Where each arm of a spraying drone leaves the hub, the canopy has an open arch, and the rotors blow mist straight in. Please design a baffle to stand behind that arch. It needn't be tight.

Take the arm's axis as datum, with distances outward from the hub's centre. The arm's metal socket has a round neck there, 39 mm in diameter, from 191 to 199 mm out; a 50 mm thread follows it. The baffle sits on this neck and must go on after the socket is finished.

The arch has a round top of 31 mm radius, centred 9 mm above the axis, and straight sides 62 mm apart. The canopy's inner face is at least 196 mm out, its ceiling 45 mm above the axis, and its side walls 36 mm to either side. The hub's lower plate lies 21 mm below the axis and reaches 196 mm out; the upper one ends at 190.

Pesticide and fertiliser wet it. 1,800 a year.

A flat piece of soft rubber does this, so I die-cut it from 3 mm EPDM sheet, which stands up to wet chemicals and weather.

The outline follows the arch, 2 mm larger: a top of 33 mm radius about the same centre, and sides 66 mm apart. Mist that comes straight in therefore meets rubber and not a gap. The bottom is cut flat at 21 mm below the axis, so that it stands on the lower plate.

The hole fits the 39 mm neck. Below it a 24 mm mouth runs out to the bottom edge. It lets the rubber open out to pass the 50 mm thread, and being narrower than the neck, it then closes round it. A little glue keeps it there.

At 3 mm thick it fills 191 to 194 mm from the centre, and stays at least 2 mm behind the canopy. Some mist still passes below, through the mouth.

CAD program (build123d, mm):

```python
"""Splash shield. Stands behind the canopy's arch, round the socket; a baffle, not a seal.

The arm's axis is z, which runs outward from 191 mm off the hub's centre; y points up.
"""

from build123d import *

PLATE_GAP = 42
SOCKET_NECK_D = 39
SHIELD_R, SHIELD_T, SHIELD_MOUTH = 33, 3, 24
ARCH_RISE = 9

with BuildPart() as shield:
    with BuildSketch():
        with Locations((0, ARCH_RISE)):
            Circle(SHIELD_R)
            Rectangle(2 * SHIELD_R, 2 * SHIELD_R, align=(Align.CENTER, Align.MAX))
        with Locations((0, -PLATE_GAP / 2)):
            Rectangle(3 * SHIELD_R, 2 * SHIELD_R, align=(Align.CENTER, Align.MAX), mode=Mode.SUBTRACT)
        Circle(SOCKET_NECK_D / 2, mode=Mode.SUBTRACT)
        Rectangle(SHIELD_MOUTH, PLATE_GAP, align=(Align.CENTER, Align.MAX), mode=Mode.SUBTRACT)
    extrude(amount=SHIELD_T)

result = shield.part
```
